This piece joins a ceiling-hung robot's foot to the steel tube that carries it. Take the robot's first axis as datum, square to the joint face. On one side sits a cast foot, 354 mm wide and hollow within 150 mm of the axis, with 18 mm holes for four M16 bolts on a 320 mm square; the bolts reach 27 mm past the foot's sole. On the other side lands a vertical tube, 300 x 250 x 8 mm, cut at 45°, so that its end covers 424 x 250 mm, centred on the axis. The tube's far end will be closed. The joint carries 240 kg and, in a crash, a tilting moment of 6,700 N m. It hangs in spray, and 1,500 are needed a year.

The tube has to be joined all round, so I weld it, and choose S235, which welds easily. The plate is plasma-cut to 468 x 476 mm, which leaves 13 mm or more beside the tube for the fillet.

Welding will warp it. So it starts at 30 mm, and is faced to 28 and then drilled and tapped after welding. Eight 8.5 mm holes on a 150 mm circle screw it to a fixture post inside the tube, and later vent the tube. The 180 mm square round them stays as rolled, 2 mm proud, which the foot's hollow allows.

A crash pulls each bolt with 6,700 / (2 x 0.32) = 10.5 kN, 35 mm outside the tube's wall. Over 100 mm of plate that bends it at 10,500 x 35 / 13,070 = 28 MPa. The M16 threads go right through and use the bolts' full 27 mm.

CAD program (build123d, mm):

```python
"""Mounting plate."""

import math
from collections import namedtuple
from itertools import count
from build123d import *

Holes = namedtuple("Holes", "side points d start end kind")  # kind: drill, tap, ream, sink, chamfer, mill, face, or seat (H7)
Flat = namedtuple("Flat", "side outline start end kind")  # kind: face (open all round), pocket, or round (a land that stays when the face round it is milled)


def ring(count, circle, first=0.0, centre=(0, 0)):
    """Points spaced evenly on a circle of that diameter."""
    return [polar(circle / 2, first + 360 * k / count, centre) for k in range(count)]


def polar(radius, angle, centre=(0, 0)):
    return centre[0] + radius * math.cos(math.radians(angle)), centre[1] + radius * math.sin(math.radians(angle))


def oblong(u0, u1, v0, v1, r):
    """An outline is the circles (u, v, radius) that it wraps anticlockwise; a negative radius is a hollow."""
    return [(u0 + r, v0 + r, r), (u1 - r, v0 + r, r), (u1 - r, v1 - r, r), (u0 + r, v1 - r, r)]


LEAD_IN = 0.5
PITCH = {3: 0.5, 4: 0.7, 5: 0.8, 6: 1, 8: 1.25, 10: 1.5, 12: 1.75, 13.157: 1.337, 16: 2}
PLATE_X, PLATE_Y, PLATE_T, PLATE_STOCK = (-226, 242), 238, 28, 2  # faced, drilled and tapped after welding
PLATE_OUTLINE = oblong(*PLATE_X, -PLATE_Y, PLATE_Y, 4)
PLATE_MIDDLE = Flat("+Z", oblong(-90, 90, -90, 90, 20), PLATE_STOCK, 0, "round")  # stays as rolled, in the hollow of the base
PLATE_FIXTURE_HOLES = Holes("+Z", ring(8, 150), 8.5, PLATE_STOCK, -PLATE_T, "drill")  # they also vent the tube
BOLT_PITCH = 320
BASE_BOLTS = [(x * BOLT_PITCH / 2, y * BOLT_PITCH / 2) for x in (-1, 1) for y in (-1, 1)]
PLATE_THREADS = Holes("+Z", BASE_BOLTS, 16, 0, -PLATE_T, "tap")
SKETCH_PLANE = {"X": Plane.YZ, "Y": Plane.XZ, "Z": Plane.XY}


def way(side):
    return Vector(*[float(side[0] + "1") * (side[1] == name) for name in "XYZ"])


def spot(side, point, level):
    """The point at that level along the side's axis."""
    place = list(point[:2])
    place.insert("XYZ".index(side[-1]), level)
    return Vector(*place)


def belt(circles, inset=0.0):
    """Lines and arcs round the circles of an outline: (start, middle or None, end)."""
    circles = [(Vector(u, v), r - inset) for u, v, r in circles]
    normals = []
    for (a, ra), (b, rb) in zip(circles, circles[1:] + circles[:1]):
        normals.append(math.atan2((b - a).Y, (b - a).X) - math.acos((ra - rb) / (b - a).length))
    rim = lambda k, angle: circles[k][0] + Vector(math.cos(angle), math.sin(angle)) * circles[k][1]
    parts = []
    for k, (_, r) in enumerate(circles):
        turn = math.copysign((math.copysign(1, r) * (normals[k] - normals[k - 1])) % math.tau, r)
        parts.append((rim(k, normals[k - 1]), rim(k, normals[k - 1] + turn / 2), rim(k, normals[k])))
        parts.append((rim(k, normals[k]), None, rim((k + 1) % len(circles), normals[k])))
    return parts


def sketch(outline, axis="Z", level=0.0, inset=0.0):
    with BuildSketch(mode=Mode.PRIVATE) as drawn:
        with BuildLine():
            for start, middle, end in belt(outline, inset):
                Line(start, end) if middle is None else ThreePointArc(start, middle, end)
        make_face()
    return Pos(spot(axis, (0, 0), level)) * (SKETCH_PLANE[axis] * drawn.sketch.face())


def block(axis, outline, start, end, draft=0.0, edge=0.0, inset=0.0):
    """An outline extruded along an axis, drafted toward its end, whose edge is rounded."""
    along = spot(axis, (0, 0), end - start).normalized()
    face = sketch(outline, axis, start, inset)
    with BuildPart(mode=Mode.PRIVATE) as part:
        extrude(face if face.normal_at().dot(along) > 0 else -face, abs(end - start), taper=draft)
        if edge:
            fillet(part.faces().sort_by(Axis((0, 0, 0), along))[-1].edges(), edge)
    return part.part


def spun(axis, point, profile):
    """A profile of (radius, level) or (radius, level, corner radius) revolved about a line along the axis."""
    with BuildPart(mode=Mode.PRIVATE) as part:
        with BuildSketch(Plane.XZ) as section:
            Polygon(*[p[:2] for p in profile], align=None)
            for p in profile:
                if len(p) == 3:
                    fillet(section.vertices().sort_by_distance((p[0], p[1], 0))[0], p[2])
        revolve(axis=Axis.Z)
    return Plane(spot(axis, point, 0), z_dir=way("+" + axis)).location * Rot(0, 0, 17) * part.part


def drill_point(d):
    return d / 2 / math.tan(math.radians(59))


def drilled(holes):
    """Diameter and depth of the drill that makes these holes, or goes before their tap or reamer."""
    depth = abs(holes.end - holes.start)
    if holes.kind == "tap":
        return round(holes.d - PITCH[holes.d] + 0.001, 1), depth + 3 * PITCH[holes.d]
    return (round(holes.d) - (0.2 if holes.d <= 13 else 0.5), depth + 1.5) if holes.kind == "ream" else (holes.d, depth + 0.5)


def cutter(holes):
    """The room that one hole takes, below z = 0."""
    r, depth = holes.d / 2, abs(holes.end - holes.start)
    core, deep = drilled(holes)
    point = [(core / 2, -deep), (0, -deep - drill_point(core))]
    profile = {
        "mill": [(r, 0), (r, -depth), (0, -depth)],
        "face": [(r, 0), (r, -depth), (0, -depth)],
        "seat": [(r + LEAD_IN, 0), (r, -LEAD_IN), (r, -depth), (0, -depth)],
        "sink": [(r, 0), (0, -r)],
        "chamfer": [(r + LEAD_IN, 0), (r - LEAD_IN, -2 * LEAD_IN), (0, -2 * LEAD_IN)],
        "drill": [(r, 0), *point],
    }.get(holes.kind, [(r, 0), (r, -depth), (core / 2, -depth), *point])
    return spun("Z", (0, 0), [(0, 0), *profile])


def mouths(holes, level=None, side=None):
    """A place for each hole, with z pointing out of it."""
    level = holes.start if level is None else level
    return [Plane(spot(holes.side, p, level), z_dir=way(side or holes.side)).location for p in holes.points]


def machine(*features):
    """Cuts faces, pockets and holes from the part that is being built."""
    for feature in features:
        if isinstance(feature, Flat):
            add(block(feature.side[1], feature.outline, feature.start, feature.end), mode=Mode.SUBTRACT)
        else:
            room = cutter(feature)
            add([place * room for place in mouths(feature)], mode=Mode.SUBTRACT)


with BuildPart() as plate:
    extrude(sketch(PLATE_OUTLINE), -PLATE_T)
    extrude(sketch(PLATE_MIDDLE.outline), PLATE_STOCK)
    machine(PLATE_THREADS, PLATE_FIXTURE_HOLES)

result = plate.part
```
